- The blade that drives and steers a swimming robot. Children handle it, so it must be soft.
- Datum: the upright tail axis; distances behind it, heights from the middle.
- It grips a rigid root block, 12 mm wide and 15 mm high, from 15 to 28 mm. Its tongue, 14 mm high and 1.6 mm thick, runs on to 36.5 mm beside the leaf, and holds it on two 2.4 mm pegs. The block's bore for the drive pin, and the 2 x 8.5 mm slot for that pin's cross dowel, must stay open.
- It encloses a steel leaf 0.08 mm thick, from 28.5 to 70 mm and up to ±32 mm high, with six 6 mm holes.
- Beat: ±20 degrees at 3 Hz; the edge must sweep at least 55 mm. About 0.16 N m at each reversal.
- Turns ±50 degrees. Up to 19 mm behind the axis, it moves in an opening from 39 mm below to 27 mm above the middle.
- Pool and sea water, up to 35 °C. 120 a year, little money for tools.

Soft, lasting and safe in chlorine and salt: silicone. Poured cold and without pressure, it needs only a simple mould and doesn't shift the thin leaf. A core pin keeps the root's bore open, and its 10 mm shoulder covers the dowel's slot. Pins from both mould halves hold the leaf in the middle, and leave four 1.5 mm holes in each face, down to the steel. The leaf is stainless 301, which pits in salt water, and at 0.08 mm it would soon crack there: so all eight holes are filled flush with the same silicone once the fin is out of the mould, before it gets wet. The program shows them open, as the pins leave them.

The edge lies 88.8 mm behind the axis, so a stiff blade would sweep 2 x 88.8 x sin 20° = 61 mm. This one is far from stiff. To swing it like a stiff one takes about 55 N mm at 40 mm behind the axis, where leaf and rubber together have a bending stiffness of only some 700 N mm²: they would bend to a radius of 700 / 55 = 13 mm. So the 55 mm sweep is not shown. The first fin must be filmed in water at 3 Hz, and needs a thicker leaf if its edge sweeps less. The blade is 97 mm high at its widest, 61 mm back, but only about ±25 mm high at 19 mm, so it clears the opening.

Its thickness falls from 4 mm at the root to 1.6 mm at the edge, so it bends more and more toward the tip and throws water backward. Round the root block a thicker step, 14 mm wide, puts 1 mm of silicone over each side; it thins backward, and ends at 40.5 mm in a ledge 0.4 mm high on each side. The step's ellipse is 25 mm long, which puts about 1 mm round the two rear corners of the block's tongue. At 23 mm it would miss these corners, which would have only 0.08 mm of silicone over them and would soon show through. The leaf's holes fill, and lock steel and rubber together.

CAD program (FreeCAD, mm):

```python
"""Tail fin."""

import math
import FreeCAD as App
import Part
from FreeCAD import Vector

FIN_ROOT, BAYONET = 15, 20.3  # behind the tail axis
FIN_EDGE = [(15.5, 16), (17, 22), (21.5, 28), (28, 33.5), (39, 40.5), (51, 46), (61, 48.3), (71, 46.8), (80, 39.5), (86, 26), (88.8, 10)]
FIN_SHEET_T = 0.08
MOULD_PINS, MOULD_PIN_D = [(-65, 12), (-53, 28)], 1.5  # pins of the mould hold the sheet in the middle; their holes are filled after casting
FAR = 200


def outline(points):
    """A polygon with round corners; a corner's third number is its own radius."""
    corners, edges = [], []
    for a, b, c in zip([points[-1], *points], points, [*points[1:], points[0]]):
        r, corner = b[2] if len(b) > 2 else 0, Vector(b[0], b[1], 0)
        u = (Vector(a[0], a[1], 0) - corner).normalize()
        v = (Vector(c[0], c[1], 0) - corner).normalize()
        half = u.getAngle(v) / 2
        middle = corner + (u + v).normalize() * (r / math.sin(half) - r)
        corners.append((r, corner + u * (r / math.tan(half)), middle, corner + v * (r / math.tan(half))))
    for (r, start, middle, end), following in zip(corners, [*corners[1:], corners[0]]):
        if r:
            edges.append(Part.Arc(start, middle, end).toShape())
        edges.append(Part.LineSegment(end, following[1]).toShape())
    return Part.Face(Part.Wire(edges))


def abreast(half):
    """The points and their mirror images across the second coordinate."""
    return [*half, *((p[0], -p[1], *p[2:]) for p in reversed(half))]


def prism(points, start, end):
    """Extrudes an outline from start to end along Z."""
    return outline(points).translated(Vector(0, 0, start)).extrude(Vector(0, 0, end - start))


DOWEL_D = 1.5
SEAT_END, SHEET_PEGS = -28, [(-32, 4), (-32, -4)]
NOTCH_DEEP, SEAT_W = 1.4, 12


def make_fin_seat():
    """The fin's rigid root, about the tail axis."""
    floor = DOWEL_D / 2 - BAYONET
    ledge = floor - NOTCH_DEEP
    back = ledge - DOWEL_D - 0.5
    length = -FIN_ROOT - SEAT_END
    seat = Part.makeBox(length, SEAT_W, 15, Vector(SEAT_END, -SEAT_W / 2, -7.5))
    seat = seat.makeFillet(4, [e for e in seat.Edges if abs(e.Length - length) < 1e-6])
    seat = seat.common(prism(abreast([(0, SEAT_W), (back - 0.5, SEAT_W), (back - 0.5, SEAT_W / 2), (SEAT_END, 3.2)]), -FAR, FAR))
    tongue = Part.makeBox(9, 1.6 - FIN_SHEET_T / 2, 14, Vector(-36.5, FIN_SHEET_T / 2, -7))
    pegs = [Part.makeCylinder(1.2, 2.2, Vector(x, -1.2, z), Vector(0, 1, 0)) for x, z in SHEET_PEGS]
    return seat.multiFuse([tongue, *pegs]).removeSplitter()


def make_fin_sheet():
    sheet = prism(abreast([(-70, 24, 12), (-56, 34, 10), (SEAT_END - 0.5, 15, 3)]), 0, FIN_SHEET_T)
    keys = [(-45, 0), (-60, 0), *abreast([(-45, 16), (-58, 21)])]  # the silicone keys through these
    return sheet.cut([Part.makeCylinder(3, FIN_SHEET_T, Vector(x, y, 0)) for x, y in keys])


SHEET_PLACE = App.Placement(Vector(0, FIN_SHEET_T / 2, 0), App.Rotation(Vector(1, 0, 0), 90))


def fin_skin():
    """A fan that thins toward its edge, with a thicker step round the root."""
    edge = [Vector(x, -5, z) for x, z in abreast([(-r, z) for r, z in FIN_EDGE])]
    curve = Part.BSplineCurve()
    curve.interpolate(edge)
    rim = Part.Wire([curve.toShape(), Part.LineSegment(edge[-1], edge[0]).toShape()])
    fan = Part.Face(rim).extrude(Vector(0, 10, 0))
    fan = fan.common(prism(abreast([(0, 2.3), (-FAR / 2, 0.6)]), -FAR, FAR))

    root, height = FIN_EDGE[0]
    centre = Vector(-root, -SEAT_W, 0)
    # reaches round the rear corners of the seat's tongue
    ellipse = Part.Ellipse(centre + Vector(-25, 0, 0), centre + Vector(0, 0, height - 0.5), centre)
    arc = Part.ArcOfEllipse(ellipse, -math.pi / 2, math.pi / 2)
    rim = Part.Wire([arc.toShape(), Part.LineSegment(arc.EndPoint, arc.StartPoint).toShape()])
    step = Part.Face(rim).extrude(Vector(0, 2 * SEAT_W, 0))
    step = step.common(prism(abreast([(0, SEAT_W / 2 + 1), (-24, SEAT_W / 2 + 1, 8), (-41, 1.9)]), -FAR, FAR))
    return fan.fuse(step).removeSplitter()


def make_tail_fin():
    pins = [Part.makeCylinder(MOULD_PIN_D / 2, 2 * FAR, Vector(x, -FAR, z), Vector(0, 1, 0)) for x, z in abreast(MOULD_PINS)]
    sheet = make_fin_sheet()
    sheet.Placement = SHEET_PLACE
    return fin_skin().cut(pins).cut([make_fin_seat(), sheet]).removeSplitter()


result = make_tail_fin()
Part.show(result)
```
